- Two toothed halves of a track pulley stand apart on one axle. This part joins them so that they turn as one.
- Datum: the seat face in the inner half. The seat face in the outer half lies 31 mm away.
- Each half has a 92 mm pilot bore, 2 mm deep, in front of its seat.
- Nine M3 screws on an 86 mm circle run from one half to the other and clamp the stack.
- Inside: a fixed tube, 79 mm in diameter along this part. On assembly the part slides over the tube's outer bearing seat, which is 80 mm.
- Outside, between the halves: a smooth belt lane at 112.7 mm diameter.
- Torque through the joint: up to 40 N m.
- Surroundings: wet, with grit.
- Quantity: 20 a year.

The ring has to centre both halves, hold them 31 mm apart and carry torque by friction at its end faces. Nothing runs on it, so plain 6061 is enough, turned from tube and anodised.

One outside diameter, 91.97 mm, serves both pilots. It can be turned in one pass, which keeps the two halves on one axis. I see no reason to fill the space up to the belt; that would only add mass.

The bore is 80.5 mm. It passes over the 80 mm bearing seat with 0.25 mm all round and, once in place, clears the fixed tube by 0.75 mm. That leaves a wall of 5.7 mm, with nine 3.4 mm through holes. About 1 mm remains beside each hole on the bore side. This is acceptable because the screws pull the ring together end to end and do not load the holes sideways.

The model, in FreeCAD:

```python
"""Spacer ring. z runs along the axle: the seat face in the inner half (the datum) is at z = 71, that in the outer half at z = 102."""

import math
import FreeCAD as App
import Part
from FreeCAD import Vector

CLEAR = {3: 3.4, 4: 4.5, 5: 5.5, 6: 6.6}  # ISO 273 medium
LEAD_IN = 0.5
PILOT_PLAY = 0.03
WEB_OUT = 74
CASE_OUT = 99
RING_SEAL = (92, 100, 4)
PULLEY_BORE = 80.5
PULLEY_PILOT = RING_SEAL[0]
PULLEY_PCD = 86
PULLEY_SCREWS = 9
RING_IN = WEB_OUT - 3
RING_OUT = CASE_OUT + 3


def polar(r, degrees):
    return r * math.cos(math.radians(degrees)), r * math.sin(math.radians(degrees))


def bolt_circle(d, count, start=0):
    return [polar(d / 2, start + 360 * k / count) for k in range(count)]


PULLEY_HOLES = bolt_circle(PULLEY_PCD, PULLEY_SCREWS)

width = RING_OUT - RING_IN
ring = Part.makeCylinder((PULLEY_PILOT - PILOT_PLAY) / 2, width, Vector(0, 0, RING_IN))
ring = ring.cut(Part.makeCylinder(PULLEY_BORE / 2, width + 2, Vector(0, 0, RING_IN - 1)))
solid = ring.Solids[0]
# a lead-in on every edge that stands out
ring = solid.makeChamfer(LEAD_IN, [e for e in solid.Edges if isinstance(e.Curve, Part.Circle)])

for x, y in PULLEY_HOLES:
    ring = ring.cut(Part.makeCylinder(CLEAR[3] / 2, width + 2, Vector(x, y, RING_IN - 1)))

result = ring
Part.show(result)
```
